Where coils of two different phases lie side by side in a motor's slot, the voltage of a 400 V inverter stands between them, and a separator is needed. The slot runs from radius 28.5 mm to 45.5 mm along a pack 125 mm long. The bobbins leave a gap of 0.39 mm at the narrowest place. Beyond the pack the coils run straight for another 0.3 mm, then turn away from each other round corners of up to 8 mm radius. A moulded ring spans the winding 9 mm above one end of the pack. The separator is slid in lengthwise before the slots are closed, is later cast in epoxy, and sees up to 155 °C. Six go into each motor, or 30,000 a year.

A flat strip is enough, since the gap is straight and the resin will hold it. I use polyester film faced with aramid paper for the temperature, cut on a steel-rule die.

At 0.25 mm thick it slides into the 0.39 mm gap with 0.14 mm to spare. Its 16.5 mm width fills the slot's 17 mm depth, so the coils cannot face each other round its edge.

The length is 137 mm, 6 mm beyond the pack at each end. There the largest coil has already turned back by some 2.4 mm, and so has its neighbour, so resin takes over the insulation. The strip still ends 3 mm below the ring. Corners of 1 mm radius keep it from catching as it goes in.

The part in build123d (millimetres):

```python
"""Phase paper."""

from math import hypot
from build123d import *

SHEET_T = 0.5
SHEETS = 250
STACK_L = SHEET_T * SHEETS
PAPER_T, PAPER_W, PAPER_OVER = 0.25, 16.5, 6  # thickness, width, and reach beyond the pack at each end


def four(x, y):
    return [(x, y), (-x, y), (-x, -y), (x, -y)]


def shape(corners, plane=Plane.XY):
    """The face inside an outline, with its corners rounded."""
    with BuildSketch(plane) as face:
        Polygon(*[c[:2] for c in corners], align=None)
        for radius in sorted({c[2] for c in corners if len(c) > 2}):
            spots = [c[:2] for c in corners if c[2:] == (radius,)]
            fillet([v for v in face.vertices() if any(hypot(v.X - x, v.Y - y) < 1e-5 for x, y in spots)], radius)
    return face.sketch


def box_corners(w, h, r):
    return [(x, y, r) for x, y in four(w / 2, h / 2)]


with BuildPart() as paper:
    extrude(shape(box_corners(PAPER_W, STACK_L + 2 * PAPER_OVER, 1)), PAPER_T)

result = paper.part
```
